A position switch must be fixed anywhere along a track on a gripper's side, and moved with one small key. Design the piece that holds it.

- The track is a dovetail: 10.3 mm wide at the mouth, 2.5 mm deep, flanks at 60°. Both its ends are closed off.
- The switch sits flat on the face over the track. Heights count from that face, sideways positions from the track's centre.
- In its underside is a recess 6.3 mm wide along the track and 6.3 mm high, from 2.45 mm sideways to the switch's edge at 7.6 mm.
- Its screw is a #2-56, 6.35 mm long under the head, which seats at height 8.7 mm, 5 mm sideways.
- The only loads are the screw's pull and tugs on the lead.
- 1,200 a year, indoors.

With the track's ends closed, the clamp has to go in through the mouth. Its foot is 12.8 mm across the dovetail but only 6 mm the other way. It drops in lengthwise and catches with a quarter turn. Two opposite corners are rounded about the middle so that it can turn between the flanks.

The foot is 2.2 mm deep in the 2.5 mm track, so it is loose until the screw draws it up against the flank. The switch is then pinched onto the face.

A lug rises 5.6 mm into the switch's recess and carries the thread. The screw gets about 3.2 mm of it, seven turns. The recess leaves 0.7 mm above the lug for drawing up. With 0.15 mm each side, the recess also stops the clamp from turning back.

Loads are small, so it is milled from 6061-T6 and anodised: first outline, lug and thread from above, then the dovetail while held by the lug.

The part in FreeCAD (millimetres):

```python
"""Switch clamp. A dovetail foot that drops into the track and catches with a quarter turn; its tapped lug reaches into the switch, which keeps it from turning back."""

import math
import FreeCAD as App
import Part
from FreeCAD import Vector

IN = 25.4
UNC_2 = {"d": 0.086 * IN, "drill": 1.75}
LEAD = 0.3  # chamfer round the lug's top
TRACK_W = 10.3
TRACK_DEPTH = 2.5
TRACK_ANGLE = 60
SWITCH_SCREW_Y = 5
CLAMP_L = 6
CLAMP_GAP = 0.15
CLAMP_LIFT = 0.3
LUG_HALF, LUG_H, LUG_TAP, LUG_DRILL = 2.4, 5.6, 4.4, 5.1
TO_Z = Vector(0, 0, 1)


def profile(x, *points):
    """A face across the clamp at x, through points given as (y, z)."""
    corners = [Vector(x, y, z) for y, z in points]
    return Part.Face(Part.makePolygon(corners + corners[:1]))


def hole(shape, place, d, depth):
    """A hole down from the place."""
    return shape.cut(Part.makeCylinder(d / 2, depth, place, -TO_Z))


def tapped(shape, place, thread, depth, drilled):
    shape = hole(shape, place, thread["drill"], drilled)
    return hole(shape, place, thread["d"], depth)


def flare(depth):
    """How much wider the track is, a side, so far under its mouth."""
    return depth / math.tan(math.radians(TRACK_ANGLE))


mouth, depth = TRACK_W / 2, TRACK_DEPTH - CLAMP_LIFT
front, back = SWITCH_SCREW_Y - LUG_HALF, SWITCH_SCREW_Y + LUG_HALF
toe, top = (mouth + flare(depth), -depth), (mouth - flare(CLAMP_GAP), CLAMP_GAP)

clamp = profile(
    -CLAMP_L / 2,
    (-toe[0], -depth),
    toe,
    top,
    (back, CLAMP_GAP),
    (back, LUG_H),
    (front, LUG_H),
    (front, -CLAMP_LIFT),
    (-mouth - flare(CLAMP_LIFT), -CLAMP_LIFT),
).extrude(Vector(CLAMP_L, 0, 0))
clamp = clamp.makeChamfer(LEAD, [e for e in clamp.Edges if abs(e.CenterOfMass.z - LUG_H) < 1e-4])

# two corners are rounded off about the middle
corner = profile(0, toe, (TRACK_W, -depth), (TRACK_W, CLAMP_GAP), top).revolve(Vector(0, 0, 0), TO_Z, 90)
for turn in (0, 180):
    clamp = clamp.cut(corner.rotated(Vector(0, 0, 0), TO_Z, turn))

clamp = tapped(clamp, Vector(0, SWITCH_SCREW_Y, LUG_H), UNC_2, LUG_TAP, LUG_DRILL)

result = clamp.removeSplitter()
Part.show(result)
```
